Inside a fold-up screen, this piece connects the lid to one of its two hinge pins. Datum, lid shut: hinge axis at the console's middle; x to the hinge's side, y forward, z up, in mm.

- Pin: 7.9 diameter, flats 6.2 apart and level; it must turn with the lid. Its head bears at x 165, a friction washer at x 162.
- Lid side wall: inner face at x 215.6, M3 screws at y 22 and 80, z -0.7. Lid roof underside at z 10.7. Screen module from y 91.7 forward.
- The lid's face is slotted for the arm up to y 33; a fixed deck lies below at z -11.7.
- Stop: a fixed 8.5 mm round head at y 15.0, z -14.6, to be met when the lid has turned 105°.
- Friction 4.2 N m; up to 350 N at the stop, 18 mm from the axis.
- 3,000 a year, plus 3,000 mirrored.

The pin sits about 50 mm inboard of the wall that can take screws. I bridge that with a channel of 3 mm S355: one side against the lid's wall, a web under the roof, and an inner side that becomes the hinge arm. Laser cutting and two bends make it; nickel plating finishes it.

The channel runs from y 14 to 88, behind the screen module, and takes both side screws in tapped holes. The keyed hole, 8 mm with flats 6.3 mm apart, is broached, so the pin follows the lid.

Behind the axis the arm continues as a 20 mm tail. A hollow of 4.75 mm radius in its underside meets the round stop head, which spreads the contact better than a flat edge. The 14.2 mm high neck at y 14 takes stop and friction together, 10.5 N m, at about 104 MPa. The arm's lowest edge is at z -9.5, 2.2 mm above the deck's level.

CAD program (CadQuery, mm):

```python
"""Left lid leaf. The hinge leaf in the lid reaches across to the side wall; a hollow in its tail meets the stop when the lid is open.
The origin lies 31.7 mm below the hinge axis, so z here is the brief's z plus 31.7; x and y are the same."""

import cadquery as cq

BEZEL_T = 0.8
SHELL_T = 1
PLATE_T = 3
M3 = 3
RELIEF = 2
NEST = 0.3  # gap between the two sheets of the lid's side wall
HEIGHT = 43.4
HINGE_Z = 31.7
HINGE_X = 165
EYE_R = 7.5
PIN_HOLE = 8
PIN_FLATS = 6.2
KEYED_HOLE = (PIN_HOLE, PIN_FLATS + 0.1)
LID_LEAF_Y, LID_LEAF_Z, EYE_RISE, NECK_DROP, TAIL_L, TAIL_H = (14, 88), 26, 9, 9.5, 20, 6
STOP_HEAD = (8.5, 5)
STOP_ARM = 18
STOP_SEAT = 1
LCD_PLAY = 0.4
LEAF_SLOT = (157, 33)
LCD = (430.4, 254.6, 10.5)
LID_SCREW_Y = (22, 80)
LID_SCREW_Z = 31
SHELL_Z = HEIGHT - SHELL_T
BEZEL_X = LCD[0] / 2 + LCD_PLAY + BEZEL_T
LID_X = BEZEL_X + NEST + SHELL_T
SEAT_X = LID_X - NEST


def double_d(d, flats):
    return cq.Sketch().circle(d / 2).rect(2 * d, flats, mode="i")


t, slot_end, knee, seat = PLATE_T, LEAF_SLOT[1] - RELIEF, SHELL_Z - 2 * PLATE_T - HINGE_Z, STOP_HEAD[0] / 2 + 0.5
width = BEZEL_X - BEZEL_T - (HINGE_X - t)
span = LID_LEAF_Y[1] - LID_LEAF_Y[0]
rise = SHELL_Z - LID_LEAF_Z

# Sheet with two square bends, open below
inside = (
    cq.Workplane("XY", origin=(HINGE_X, LID_LEAF_Y[0], LID_LEAF_Z))
    .box(width - 2 * t, span, rise - t, centered=False)
    .edges("|Y and >Z")
    .fillet(t)
)
leaf = (
    cq.Workplane("XY", origin=(HINGE_X - t, LID_LEAF_Y[0], LID_LEAF_Z))
    .box(width, span, rise, centered=False)
    .edges("|Y and >Z")
    .fillet(2 * t)
    .cut(inside)
)

# Arm with the eye for the pin and the hollow for the stop
hinge = cq.Plane(origin=(HINGE_X, 0, HINGE_Z), xDir=(0, 1, 0), normal=(1, 0, 0))
arm = (
    cq.Workplane(hinge)
    .polyline([
        (-TAIL_L, -EYE_R),
        (0, -EYE_R),
        (LID_LEAF_Y[0], -NECK_DROP),
        (slot_end, -NECK_DROP),
        (slot_end, knee),
        (LID_LEAF_Y[0], knee),
        (0, EYE_RISE),
        (-TAIL_L, TAIL_H - EYE_R),
    ])
    .close()
    .extrude(-t)
    .edges("|X and <Y")
    .edges(">Z")
    .fillet(1.5)
)
hollow = cq.Workplane(hinge).center(-STOP_ARM, STOP_SEAT - EYE_R - seat).circle(seat).extrude(-t)
pin_hole = cq.Workplane(hinge).placeSketch(double_d(*KEYED_HOLE)).extrude(-t)
arm = arm.cut(hollow).cut(pin_hole)

bezel_screws = (
    cq.Workplane("YZ", origin=(SEAT_X, 0, 0))
    .pushPoints([(y, LID_SCREW_Z) for y in LID_SCREW_Y])
    .circle(M3 / 2)
    .extrude(-8)
)

result = leaf.union(arm).cut(bezel_screws)
```
